A valve body has a stem bore that comes out at its rim with nothing in it. We want it closed against dirt and wash water; it holds no pressure.

The bore is 14 mm across and opens in a round rim of 51.5 mm radius. Measured inward from the rim, it stays at 14 mm for 5.6 mm and then widens like a ball towards 16 mm. The end of a turning stem stands 8.5 mm in and must not be touched. The bore is formed by two body halves, so a fine joint line runs across the opening. At the rim the halves' edges are chamfered, which makes the line a groove 0.8 mm wide and 0.4 mm deep.

It has to go in by thumb, stay in under a hose and come out for service. Hot washing and cleaning chemicals reach it. 10,000 a year.

A soft part suits a bore with a joint line across it, so this is compression moulded silicone, in one piece, parted under the head.

The shank is 8 mm long, which leaves 0.5 mm to the stem. It tapers from 14 mm at the head to 13.6 at its end, so it starts easily. A round barb 14.9 mm across sits 6.8 mm in, where the bore has begun to widen, and snaps in behind the 14 mm part.

The shank is hollow, with a wall of 1.8 mm that thins to 1.4 at the end. It gives way as the barb passes through the bore, and also as the moulding is pulled out of its mould.

The head is 16 mm across, so it covers the opening by 1 mm all round. Its domed top, 3.8 mm high at the middle, sheds water.

A round ridge on the shank keeps wash water out. It is 14.6 mm across and sits 3 mm below the head, where the 14 mm bore squeezes it by 0.3 mm all round. The head can't seal: it is flat underneath and the rim is round, so at two sides it stands up to 0.6 mm off the rim, and 1 mm at the joint's groove. Nothing else on the shank presses on the bore.

The part in CadQuery (millimetres):

```python
"""End plug."""

import cadquery as cq
import math

STEM_WAY_D = 14
PLUG_D, PLUG_RIM, PLUG_H = 16, 1.3, 3.8
PLUG_SHANK, PLUG_BARB, CAP_WALL = 8, 0.45, 1.8
PLUG_RIDGE, RIDGE_DEPTH = 0.3, 3  # squeeze all round, and place below the head


def beaded_skirt(d, length, bead):
    """Hollow shank that hangs from z = 0 in a bore of d, with a round bead near its end."""
    skirt = (
        cq.Workplane("XZ")
        .polyline([(d / 2 - CAP_WALL, 0), (d / 2 - CAP_WALL + 0.2, -length), (d / 2 - 0.2, -length), (d / 2, 0)])
        .close()
        .revolve(360, (0, 0, 0), (0, 1, 0))
    )
    ring = (
        cq.Workplane("XZ")
        .moveTo(d / 2 + bead - 0.8, 1.2 - length)
        .circle(0.8)
        .revolve(360, (0, 0, 0), (0, 1, 0))
    )
    return skirt.union(ring)


# the bore squeezes this ridge, which keeps wash water out
ridge = (
    cq.Workplane("XZ")
    .moveTo(STEM_WAY_D / 2 + PLUG_RIDGE - 0.8, -RIDGE_DEPTH)
    .circle(0.8)
    .revolve(360, (0, 0, 0), (0, 1, 0))
)

# the dome is level at its crown and meets the rim at PLUG_RIM
dome_rise = PLUG_H - PLUG_RIM
dome_r = ((PLUG_D / 2) ** 2 + dome_rise**2) / (2 * dome_rise)
dome_mid = (PLUG_D / 4, PLUG_H - dome_r + math.sqrt(dome_r**2 - (PLUG_D / 4) ** 2))

plug = (
    cq.Workplane("XZ")
    .moveTo(0, PLUG_H)
    .threePointArc(dome_mid, (PLUG_D / 2, PLUG_RIM))
    .lineTo(PLUG_D / 2, 0)
    .lineTo(STEM_WAY_D / 2 - CAP_WALL, 0)
    .lineTo(0, PLUG_H - CAP_WALL)
    .close()
    .revolve(360, (0, 0, 0), (0, 1, 0))
    .union(beaded_skirt(STEM_WAY_D, PLUG_SHANK, PLUG_BARB))  # snaps in behind the 14 mm part of the bore
    .union(ridge)
)

result = plug
```
